- The rear cross foot of a home rowing and cycling machine. It stops the machine rocking sideways.
- It bolts to an angle plate, 154 mm wide, on the end of the floor tube. Datum: the middle of the part, on the line of its two bolts.
- The angle plate bears on its front, 40 mm ahead of the datum, and on its top, 20 mm above.
- Two M10 × 100 screws pass through from the rear, 63 mm to each side.
- The floor is 38 mm below the datum. Floors are uneven, so it needs an M8 levelling foot, 50 mm across, near each end. Each foot's stud turns in a flanged M8 weld nut, 6.8 mm high, welded to the underside.
- The machine may be 600 mm wide at most.
- Load: up to 1,335 N, all on one foot if the rider leans over.
- 20,000 a year; indoor use.

I use an 80 × 40 mm oval tube lying flat: it fills the angle plate's 40 and 20 mm faces and leaves 18 mm beneath for the feet. At 504 mm long it stays well inside the width limit, even with end caps.

The feet go 228 mm out. With the whole load on one, the lever to the edge of the angle plate is 151 mm, so 1,335 × 151 = 202 Nm. Over 3,900 mm³ for a 1.5 mm wall that is 52 MPa, comfortable for S235.

The screws would crush an open tube, so their holes are 16 mm, for sleeves welded in. They pass through the front and rear walls at mid-height, where bending stress is least. The 9 mm holes for the levelling feet pierce only the lower wall, which leaves the top clean. Sawing and drilling are all the tube needs before welding and powder coating.

The part in FreeCAD (millimetres):

```python
"""Rear stabiliser."""

import FreeCAD as App
import Part
from FreeCAD import Vector

OVAL = (80, 40, 20, 1.5)
SLEEVE = (16, 16, 8, 2)
STABILISER_L = 504
FOOT_Y = 228
SADDLE_SCREW_Y = 63


def oval_bar(w, h, length):
    r = h / 2
    c = (w - h) / 2
    y = -length / 2
    wire = Part.Wire([
        Part.LineSegment(Vector(-c, y, r), Vector(c, y, r)).toShape(),
        Part.Arc(Vector(c, y, r), Vector(c + r, y, 0), Vector(c, y, -r)).toShape(),
        Part.LineSegment(Vector(c, y, -r), Vector(-c, y, -r)).toShape(),
        Part.Arc(Vector(-c, y, -r), Vector(-c - r, y, 0), Vector(-c, y, r)).toShape(),
    ])
    return Part.Face(wire).extrude(Vector(0, length, 0))


def cross_tube(section, length):
    w, h, r, wall = section
    return oval_bar(w, h, length).cut(oval_bar(w - 2 * wall, h - 2 * wall, length))


foot_hole = 9

saddle_screw_holes = [
    Part.makeCylinder(SLEEVE[0] / 2, 2 * OVAL[0], Vector(-OVAL[0], y, 0), Vector(1, 0, 0))
    for y in (SADDLE_SCREW_Y, -SADDLE_SCREW_Y)
]

# through the lower wall only
foot_holes = [
    Part.makeCylinder(foot_hole / 2, 10, Vector(0, y, -OVAL[2] - 5))
    for y in (FOOT_Y, -FOOT_Y)
]

result = cross_tube(OVAL, STABILISER_L).cut(saddle_screw_holes + foot_holes)
Part.show(result)
```
